A survey drone's battery tray ends at a cross frame in the nose. This frame carries the tray's front end and an airspeed sensor. Axes: y left from the middle, z up from the ground.

- The fuselage's inside here is about 141 mm wide at z 157, with its floor at z 89. The frame is bonded to it all round.
- A bonded seam runs along the floor at y 0. Tape 20 mm wide and 0.3 mm thick covers it, and the wall may stand up 0.5 mm there.
- Tray: 3 mm thick, middle plane at z 105, with two tabs 20 mm wide at y ±22.
- Tray load: 93 N down at this end.
- A sensor post 22 mm wide is bonded to the front face at y 0, from z 146 up.
- A hatch frame comes down to z 176 on both sides; above that the nose is open.
- 100 a year, as light as practical.

Everything here lies in one plane, so I cut the frame from 3 mm plywood on the laser. Plywood also bonds well to the tray and the skin.

The tray's tabs go into two slots of 20.2 x 3.2 mm. The load presses on 2 × 20 × 3 mm² of wood: 93 / 120 = 0.8 MPa, so 3 mm is plenty. The wood round the slots runs from the floor up to z 113 as one solid bar.

A second bar from z 146 to 174 gives the sensor post a land 28 mm high and stays 2 mm below the hatch frame. Two slots of 40 x 14 mm lighten it and leave 30 mm solid in the middle for the 22 mm post. Between the bars the frame is open, with a rim 11 mm wide at each side.

The outline follows the skin with 0.12 mm for adhesive at the front edge. The nose narrows by about 0.85 mm a side over the frame's 3 mm, and the laser cuts square, so the rear edge stands up to 1 mm off the skin. The adhesive must be a thickened one that fills this wedge. Over the seam the outline is cut flat, 2.6 mm higher, so that tape and a thick wall can't hold the frame off its seat. The adhesive must fill this gap too, which is up to 3 mm high at the rear edge.

The model, in FreeCAD:

```python
"""Nose frame. Open at the top under the hatch; its cross bar takes the airspeed sensor's post.
Drawn flat: x of the finished plate runs left from the middle, y up from the ground, and +z is the front. The x of BODY and NOSE_FRAME_X runs toward the nose."""

import math
import FreeCAD as App
import Part
from FreeCAD import Vector

DRAFT = 1.5  # at the parting of every formed half
BOND = 0.12
PLAY = 0.2  # across a slot, pocket or bore that takes a bonded part
PLY = 3
BODY = [(-838, 25, 190, 240), (-720, 29, 180, 246), (-600, 37, 162, 251), (-480, 48, 138, 256), (-350, 63, 109, 261),
        (-220, 80, 85, 268), (-100, 91, 72, 273), (20, 95, 69, 274), (140, 94, 72, 269), (250, 90, 77, 257),
        (330, 82, 82, 241), (390, 68, 90, 221), (432, 51, 102, 200), (458, 30, 121, 179), (469, 12, 139, 163)]
NOSE_X = 471
BODY_FULLNESS = (2.3, 2.7)  # back, belly: 2 is an ellipse
BODY_WALL = 1
LINING = BODY_WALL + BOND
FRONT_HATCH = [(403, 181), (424, 300), (122, 300), (148, 218)]
HATCH_LAP = 8
NOSE_FRAME_X = 378
TRAY_Z = 105
TAB_Y = 22
TAB_W = 20
RIM_RELIEF = 2.6  # frames are flat over the seams, where a formed half also stays up to 0.5 thicker
NOSE_BAR_Z = 146
BOTH = (1, -1)


def smooth(table, at):
    """The row of a table at any first value, on curves that pass through its rows and never overshoot them."""
    rates = [[(v - u) / (b[0] - a[0]) for u, v in zip(a[1:], b[1:])] for a, b in zip(table, table[1:])]
    slopes = [rates[0], *([2 * p * q / (p + q) if p * q > 0 else 0 for p, q in zip(a, b)] for a, b in zip(rates, rates[1:])), rates[-1]]
    k = min(max(sum(row[0] <= at for row in table) - 1, 0), len(table) - 2)
    h = table[k + 1][0] - table[k][0]
    t = (at - table[k][0]) / h
    return [(1 + 2 * t) * (1 - t) ** 2 * a + t * (1 - t) ** 2 * h * p + t * t * (3 - 2 * t) * b + t * t * (t - 1) * h * q
            for a, b, p, q in zip(table[k][1:], table[k + 1][1:], slopes[k], slopes[k + 1])]


def steps(start, end, count):
    return [start + (end - start) * k / (count - 1) for k in range(count)]


def spaced(points, count):
    """So many points at even steps along a finely divided line."""
    run = [0]
    for a, b in zip(points, points[1:]):
        run.append(run[-1] + math.dist(a, b))
    spots = [(min(sum(r <= s for r in run), len(run) - 1), s) for s in steps(0, run[-1], count)]
    return [tuple(u + (v - u) * (s - run[i - 1]) / (run[i] - run[i - 1]) for u, v in zip(points[i - 1], points[i])) for i, s in spots]


def arch(half, rise, fullness):
    """A quarter of a section, from the parting (half, 0) to the crown (0, rise), leaning in by the draft."""
    lean = math.tan(math.radians(DRAFT)) * rise
    circle = [(math.cos(t) ** (2 / fullness), math.sin(t) ** (2 / fullness)) for t in steps(0, math.pi / 2, 121)[:-1]] + [(0, 1)]
    return [((half - lean * up) * out, rise * up) for out, up in circle]


def arcs(points):
    """A chain of arcs through an odd number of points, as the laser cuts it."""
    spots = [Vector(x, y, 0) for x, y in points]
    return [Part.Arc(*spots[k:k + 3]).toShape() for k in range(0, len(spots) - 2, 2)]


def body_row(x, inset=0.0):
    """Half width, belly and back at x, so far under the outer face."""
    table = [(-math.sqrt(NOSE_X - r[0]), *r[1:]) for r in BODY]
    behind, here, ahead = (smooth(table, -math.sqrt(NOSE_X - x - d)) for d in (-0.5, 0, 0.5))
    return [v + sign * inset * math.hypot(1, b - a) for v, a, b, sign in zip(here, behind, ahead, (-1, 1, -1))]


def body_line(half, belly, back):
    """The left half of a section as fine (y, z) points, from the back down to the belly."""
    mid, high = (belly + back) / 2, (back - belly) / 2
    return [(y, mid + z) for z, y in arch(high, half, BODY_FULLNESS[0])] + [(y, mid - z) for z, y in arch(high, half, BODY_FULLNESS[1])[-2::-1]]


def plate(outline, thickness):
    """A flat piece, the same to both sides of z = 0."""
    return outline.translated(Vector(0, 0, -thickness / 2)).extrude(Vector(0, 0, thickness))


def frame_face(x, inset, count):
    rows = [body_row(x + s * PLY / 2, inset) for s in BOTH]
    points = spaced(body_line(*(pick(values) for pick, values in zip((min, max, min), zip(*rows)))), count)
    return Part.Face(Part.Wire(arcs([(-y, z) for y, z in points]) + arcs(points[::-1])))


def block(width, low, high, x=0):
    """A box through the plate, centred on x, from low to high."""
    return Part.makeBox(width, high - low, PLY, Vector(x - width / 2, low, -PLY / 2))


def slot_face(x, y, length, width):
    """A slot with round ends, centred on (x, y)."""
    r = width / 2
    left, right = x - length / 2 + r, x + length / 2 - r
    a, b, c, d = Vector(left, y - r, 0), Vector(right, y - r, 0), Vector(right, y + r, 0), Vector(left, y + r, 0)
    return Part.Face(Part.Wire([
        Part.LineSegment(a, b).toShape(),
        Part.Arc(b, Vector(right + r, y, 0), c).toShape(),
        Part.LineSegment(c, d).toShape(),
        Part.Arc(d, Vector(left - r, y, 0), a).toShape(),
    ]))


bar_top = FRONT_HATCH[0][1] - HATCH_LAP + 1
belly = round(body_row(NOSE_FRAME_X, LINING + RIM_RELIEF)[1], 1)
window = plate(frame_face(NOSE_FRAME_X, LINING + 11, 13), PLY).common(block(300, TRAY_Z + 8, NOSE_BAR_Z))

frame = plate(frame_face(NOSE_FRAME_X, LINING, 29), PLY).common(block(300, belly, bar_top))
frame = frame.cut(window)
for s in BOTH:
    frame = frame.cut(block(TAB_W + PLAY, TRAY_Z - (PLY + PLAY) / 2, TRAY_Z + (PLY + PLAY) / 2, s * TAB_Y))
    frame = frame.cut(plate(slot_face(s * 35, (NOSE_BAR_Z + bar_top) / 2, 40, 14), PLY))

result = frame
Part.show(result)
```
